Under a training drone, a battery and dead weight ride on this tray, strapped down with a 22 mm wide strap. It hangs by four M6 screws at x = ±167, y = ±65 mm from its centre, and beside them the drone's legs limit it to x = ±186. Packs are 160 to 220 mm wide along x and up to 200 long; with the dead weight they press with 230 N at rest and 610 N at full thrust. It is used outdoors, pupils land it hard, and 1,500 are needed a year at a low price.

A flat sheet does the whole job, so a laser cuts it and nothing is bent. Carbon sheet would be lighter; aluminium 6061-T6 is chosen for the price.

Thickness follows from bending. The narrowest pack is the worst: with 610 N spread over 160 mm, the moment in the middle is 305 × (167 − 40) = 38.7 N m. The tray is 216 mm deep, of which three slots take 84. At 4 mm that gives 38,700 / (132 × 16 / 6) = 110 MPa, against a yield of 240; at 3 mm it would be 196, too near yield for a hard landing.

The strap's slots are 28 × 4 mm, in three rows at x = ±83, ±101 and ±119, so it lies close beside narrow and wide packs. Slanted slots between them save weight. All slots have round ends and the cut edges are brushed, since cracks would start there. The corners are cut back and rounded to 8 mm.

The part in CadQuery (millimetres):

```python
"""Battery tray."""

import cadquery as cq

CLEAR = {2: 2.4, 3: 3.4, 4: 4.5, 5: 5.5, 6: 6.6}  # clearance holes
LEG_Y = 65
TRAY_T = 4
TRAY_SCREW_X = 167
TRAY_CORNERS = [(177, 80), (140, 80), (122, 108)]
TRAY_SLOT_X, TRAY_SLOT_Y = (83, 101, 119), (-56, 0, 56)
STRAP_W = 22


def about_y(half):
    """An outline from its half on +x."""
    return half + [(-x, y) for x, y in reversed(half) if x]


tray = (
    cq.Workplane("XY")
    .polyline(about_y([(x, -y) for x, y in reversed(TRAY_CORNERS)] + TRAY_CORNERS))
    .close()
    .extrude(TRAY_T)
    .edges("|Z")
    .fillet(8)
    .faces(">Z")
    .workplane(origin=(0, 0, TRAY_T))
    .pushPoints([(side * x, y) for side in (1, -1) for x in TRAY_SLOT_X for y in TRAY_SLOT_Y])
    .slot2D(STRAP_W + 6, 4, 90)
    .cutThruAll()
    .faces(">Z")
    .workplane(origin=(0, 0, TRAY_T))
    .pushPoints([(0, y) for y in TRAY_SLOT_Y])
    .slot2D(STRAP_W + 6, 8, 90)
    .cutThruAll()
)

for side in (1, -1):  # chevrons
    tray = (
        tray.faces(">Z")
        .workplane(origin=(0, 0, TRAY_T))
        .pushPoints([(side * 41, y) for y in range(-55, 56, 22)])
        .slot2D(48, 7, -side * 28)
        .cutThruAll()
    )

tray = (
    tray.faces(">Z")
    .workplane(origin=(0, 0, TRAY_T))
    .rarray(2 * TRAY_SCREW_X, 2 * LEG_Y, 2, 2)
    .hole(CLEAR[6])
)

result = tray
```
